A drive chain runs under an 8 mm steel plate. A sliding shoe, 6 mm thick, presses on the chain's rollers from outside to take up slack. I need the piece that holds the shoe at the right depth.

Measured down from the plate's underside, the gap between the chain's inner link plates lies from 25.55 to 35.15 mm, and the shoe must run inside it. The plate has two M6 threads 24 mm apart, in line with the chain; the shoe has two slots for the same M6 screws. Beside the shoe, the link plates are 16.8 mm from the screws' line. At worst the chain pushes the shoe sideways with 250 N. Greasy and wet. 200 a year.

This is a spacer that two long screws clamp between plate and shoe, so it should be a plain block: S235 flat bar, 15 x 40 x 26.5, with two 6.6 mm through holes 24 mm apart, zinc plated.

The 26.5 mm height is the one dimension that matters. It puts the shoe from 26.5 to 32.5 mm, about 1 mm clear of the upper link plates. With a standard M6 x 40 and a 1.6 mm washer, 5.9 mm of thread remains in the plate.

The 15 mm width keeps the block 9 mm away from the chain. It still stands firm: 250 N at 29.5 mm tries to tip it with 7.4 N m, which asks about 1 kN of the two screws together. The 40 mm length leaves 4.7 mm of steel beyond each hole.

The model, in CadQuery:

```python
"""Shoe block. z = 0 is its face on the shoe; z points up, to the plate's underside at 26.5."""

import cadquery as cq

SIDES = (-1, 1)
CLEAR = {3: 3.4, 4: 4.5, 5: 5.5, 6: 6.6, 8: 9, 10: 11}
SHOE_Y = 12
SHOE_BLOCK = (15, 40, 26.5)

result = (
    cq.Workplane("XY")
    .rect(SHOE_BLOCK[0], SHOE_BLOCK[1])
    .pushPoints([(0, s * SHOE_Y) for s in SIDES])
    .circle(CLEAR[6] / 2)
    .extrude(SHOE_BLOCK[2])
)
```
